Two upright steel plates, 8 mm thick with inner faces 448 mm apart, hang from a dumper's frame and carry the rear wheels. They need a link near their lower ends, about 100 mm behind the axle's centre and 38 mm below it. In a threefold jolt the wheels push the plates apart with about 4 kN at that height. The link also carries two 12 mm lugs, welded over its top and back from 122 to 134 mm either side of the middle. Through each lug a shaft bearing pulls forward with 2.4 kN, 38 mm above the link's centre. Gearboxes reach 72 mm behind the axle. The place is wet and muddy. We build 300 machines a year, with one link each.

Spreading the plates only stretches the link; the bearing pulls decide its section. Each lug sits about 96 mm from a plate, so the forward bending is 2.4 kN x 96 mm = 0.23 kN m. The lugs also twist the link, which calls for a closed section.

I use S235 tube, 50 mm high, 30 mm deep, with 2.5 mm walls. Bent forward it has 3.4 cm³, which gives about 68 MPa. Its front face lies 85 mm behind the axle, 13 mm clear of the gearboxes.

The tube is sawn square to 448 mm, so that its ends butt on the plates and are closed by the weld. It needs no drilling. It is powder coated with the frame.

The model, in build123d:

```python
"""Drive tie. Keeps the drive plates from splaying under the wheel loads. Origin in the middle of one end; x runs across the machine, y forward and z up."""

from build123d import *

RAIL_W, RAIL_H, RAIL_WALL = 30, 50, 2.5
TAIL_Y = 232
DRIVE_PLATE_T = 8
X, Y, Z = Vector(1, 0, 0), Vector(0, 1, 0), Vector(0, 0, 1)
CUT = Mode.SUBTRACT


def at(origin, z=Z, x=None):
    """The place whose z axis points along z."""
    z = Vector(z).normalized()
    return Location(Plane(origin, x_dir=x or (Y if abs(z.X) > 0.99 else X - z * z.X), z_dir=z))


def holes(d, points, along=Z, reach=3000):
    """Holes that run half of reach each way from their points."""
    with Locations(*[at(p, along) for p in points]):
        Cylinder(d / 2, reach, mode=CUT)


def tube(w, h, wall, length, mitres=(0, 0), drilled=()):
    """Hollow section along x. A mitre is the slope of its cut: 1 keeps the -y side long and -1 the +y side; drilled: (d, point, direction, reach)."""
    with BuildPart() as p:
        with BuildSketch(Plane.YZ):
            RectangleRounded(w, h, 2 * wall)
            RectangleRounded(w - 2 * wall, h - 2 * wall, wall, mode=CUT)
        extrude(amount=length)
        for end, inward, mitre in zip((0, length), (1, -1), mitres):
            if mitre:
                split(bisect_by=Plane(origin=(end + inward * abs(mitre) * w / 2, 0, 0), z_dir=(inward, -mitre, 0)))
        for d, point, direction, reach in drilled:
            holes(d, [point], direction, reach)
    return p.part


length = 2 * (TAIL_Y - DRIVE_PLATE_T)
mitres = (0, 0)
drilled = ()

result = tube(RAIL_W, RAIL_H, RAIL_WALL, length, mitres, drilled)
```
